Our actuator's supply cable ends in a bought two-pole connector, and it needs a grip that people can pull on without pulling on the wires. Your part joins cable and connector for good.

Put the datum at the connector's mating face and measure back along the cable. The connector is of PA6, 22 mm long, 13.5 mm wide and 8.5 mm high. On top, a small catch 3 mm wide and 1.5 mm high sits from 1.5 to 4.5 mm behind the face. The socket's latch drops over it, so that area must stay open from the face back to 6 mm, 5 mm wide. The cable is round, 5.6 mm, with two cores that carry up to 10 A.

Expect daily bending where the cable leaves, wiping with cleaner, and users who find the plug by touch under a bed. 50,000 a year.

Moulding a soft TPE body straight over the crimped connector and the cable's end joins them without screws or clips, and closes the wire entry against wiping. But the connector's pocket is straight and open at the front, so only the bond keeps the body from sliding off when someone pulls, and ordinary TPE hardly sticks to PA6: the pull would end up on the wires. The body is therefore of a SEBS-based TPE grade made to bond to PA6, and the cable's designer is asked for a jacket of SEBS-based TPE, which the body melts onto. The connector goes into the tool clean, dry and preheated, because a damp or cold one bonds badly. The bond covers about 940 mm² of the connector's sides, and 390 mm² of the jacket in the taper alone. A hard pull of 100 N shears it by 0.11 MPa and 0.26 MPa there, and such bonds hold 1 MPa or more.

The body is 51 mm long, 18 mm wide and 13 mm high, which leaves about 2.25 mm round the connector on every side. The 22 mm nearest the cable taper to a 10.5 mm neck, so that fingers find the shape. Four low ribs on top, 0.4 mm high, mark where the thumb goes. A window 5 mm wide and 6 mm long leaves the catch free for the latch.

Bending would break the cores at a hard edge. A tail therefore follows the cable for another 16 mm, tapering from 10.5 to 8.5 mm. Five grooves 1.3 mm wide cut it down to 0.8 mm over the cable, so it flexes gradually. The sides have 1.5° of draft from the middle plane, where the tool parts, and the edges are rounded.

The part in build123d (millimetres):

```python
"""Plug, of SEBS-based TPE that bonds to the connector's PA6 and the cable's jacket. x = 0 is the neck, where the tail begins; x runs toward the connector's mating face at x = PLUG_L. z = 0 is the middle plane, and the thumb grip is on top."""

from build123d import *

CABLE_D = 5.6
PLUG_L = 51
PLUG_W = 18
PLUG_H = 13
PLUG_TAPER = 22
PLUG_NECK = 10.5
BEND_L, BEND_D, BEND_RIBS, BEND_GAP = 16, (10.5, 8.5), 5, 1.3
LATCH_W, LATCH_L, CONNECTOR_SIZE = 5, 6, (22, 13.5, 8.5)
BASE = (Align.CENTER, Align.CENTER, Align.MIN)


def drafted(sketch, z0, z1, angle):
    """The sketch laid at z0 and narrowing by the angle toward z1."""
    solid = Solid.extrude_taper(sketch.face(), (0, 0, abs(z1 - z0)), angle)
    return Pos(0, 0, z0) * (solid if z1 > z0 else solid.mirror(Plane.XY))


def bore(d, x0, x1, y=0):
    """A cylinder that lies along x in the middle plane."""
    return Solid.make_cylinder(d / 2, x1 - x0, Plane((x0, y, 0), x_dir=(0, 1, 0), z_dir=(1, 0, 0)))


with BuildSketch() as plan:
    Polygon((0, -PLUG_NECK / 2), (PLUG_TAPER, -PLUG_W / 2), (PLUG_L, -PLUG_W / 2), (PLUG_L, PLUG_W / 2), (PLUG_TAPER, PLUG_W / 2), (0, PLUG_NECK / 2), align=None)
    fillet(plan.vertices(), 1.2)
with BuildPart() as part:
    add(drafted(plan.sketch, 0, PLUG_H / 2, 1.5))
    fillet(part.edges().group_by(Axis.Z)[-1], 0.8)
    mirror(about=Plane.XY)
    with BuildSketch():  # ribbed bend relief
        Polygon((1, 0), (1, BEND_D[0] / 2), (-BEND_L, BEND_D[1] / 2), (-BEND_L, 0), align=None)
        with Locations(*[(-0.2 - k * BEND_L / BEND_RIBS, CABLE_D / 2 + 0.8) for k in range(BEND_RIBS)]):
            Rectangle(BEND_GAP, PLUG_H, align=(Align.MAX, Align.MIN), mode=Mode.SUBTRACT)
    revolve(axis=Axis.X)
    with BuildSketch(Plane.XY.offset(PLUG_H / 2)):  # thumb grip
        with Locations((PLUG_TAPER / 2 - 1, 0)), GridLocations(2.2, 0, 4, 1):
            Rectangle(1.2, 6.5)
    extrude(amount=0.4)
    with Locations((PLUG_L, 0, CONNECTOR_SIZE[2] / 2)):
        Box(2 * LATCH_L, LATCH_W, PLUG_H, align=BASE, mode=Mode.SUBTRACT)
    with Locations((PLUG_L, 0, 0)):
        Box(2 * CONNECTOR_SIZE[0], *CONNECTOR_SIZE[1:], mode=Mode.SUBTRACT)
    add(bore(CABLE_D, -BEND_L, PLUG_L), mode=Mode.SUBTRACT)

result = part.part
```
